- Hinge pin for the hips and knees of a walking toy that a child screws together.
- Datum: face of the part that holds it. In that face is a hexagon socket, 5.56 mm over flats and 1.7 mm deep.
- Turning part: a hub 5 mm thick with a 6.6 mm bore, lying on that face. It must stay free however tight the screw is.
- Screw: M3 × 16 with a 5.6 mm head, into a locknut behind the socket.
- A soft cap snaps over the outer end. It grips 9.4 mm over a height of 3 mm and has a bead that closes to 8.6 mm in the first 0.7 mm.
- Load: 25 N across the axis, acting 5.3 mm outside the datum face, or 180 N mm of bending at that face when a foot is caught.
- Swings 10° each way, dry. 160,000 a year.

The screw must not pinch the joint, so the bush takes the clamping itself. Its hexagon bottoms in the socket and its flange stops 5.4 mm from the face. The 5 mm hub keeps 0.4 mm of play at any torque. The hexagon also keeps the bush from turning with the leg and working the screw loose.

Acetal runs dry against other plastics. The shank is 6.4 mm, and the hexagon's corners at 6.35 mm pass through the hub's bore. At the socket, 180 N mm on a modulus of about 15.7 mm³ makes 11 MPa.

The flange is the cap's seat, 9.4 mm across and 3 mm high, recessed so that most of the screw head sinks in. The groove for the cap's bead lies at the very bottom of the flange, and everything below it is narrower. The mould therefore opens straight, without side cores, which matters at 160,000 a year.

The part in CadQuery (millimetres):

```python
"""Pivot bush. Its hexagon bottoms in the socket and bears the leg's load, so the locknut need only be snug (0.1 N m).

z = 0 is the underside of the flange, and z points outward to the cap; the datum face lies at z = -5.4.
"""

import math

import cadquery as cq

PLAY = 0.2
LEAD_IN = 0.3
WEB = 1.6
HUB_T = 5
PIVOT_D = 6.4
M3_HOLE = 3.2
M3_NUT = (3, 5.5, 2.4, 1.6)
KEY_FLATS = M3_NUT[1]
KEY_L = (HUB_T - WEB) / 2
SEAT_D, SEAT_H, SEAT_BORE, SEAT_FLOOR = 9.4, 3, 6.2, 1.1  # the flange that a cap grips
NECK_D, NECK_H, NECK_RAMP = 8.6, 0.7, 0.4  # the groove that its bead snaps into


def hexagon(flats):
    radius = flats / 2 / math.cos(math.pi / 6)
    return [(radius * math.cos(i * math.pi / 3), radius * math.sin(i * math.pi / 3)) for i in range(6)]


socket, c = -HUB_T - 2 * PLAY, LEAD_IN
end = socket + PLAY / 2

profile = [
    (0, end), (PIVOT_D / 2, end), (PIVOT_D / 2, 0),
    (NECK_D / 2, 0), (NECK_D / 2, NECK_H), (SEAT_D / 2, NECK_H + NECK_RAMP),
    (SEAT_D / 2, SEAT_H - c), (SEAT_D / 2 - c, SEAT_H),
    (SEAT_BORE / 2 + 0.05, SEAT_H), (SEAT_BORE / 2, SEAT_FLOOR), (0, SEAT_FLOOR),
]
key = (
    cq.Workplane("XY", origin=(0, 0, end))
    .polyline(hexagon(KEY_FLATS)).close()
    .extrude(socket - KEY_L - end)
)
bush = (
    cq.Workplane("XZ")
    .polyline(profile).close()
    .revolve(360, (0, 0, 0), (0, 1, 0))
    .union(key)
    .faces("<Z").workplane(origin=(0, 0, 0))
    .hole(M3_HOLE)
)

result = bush
```
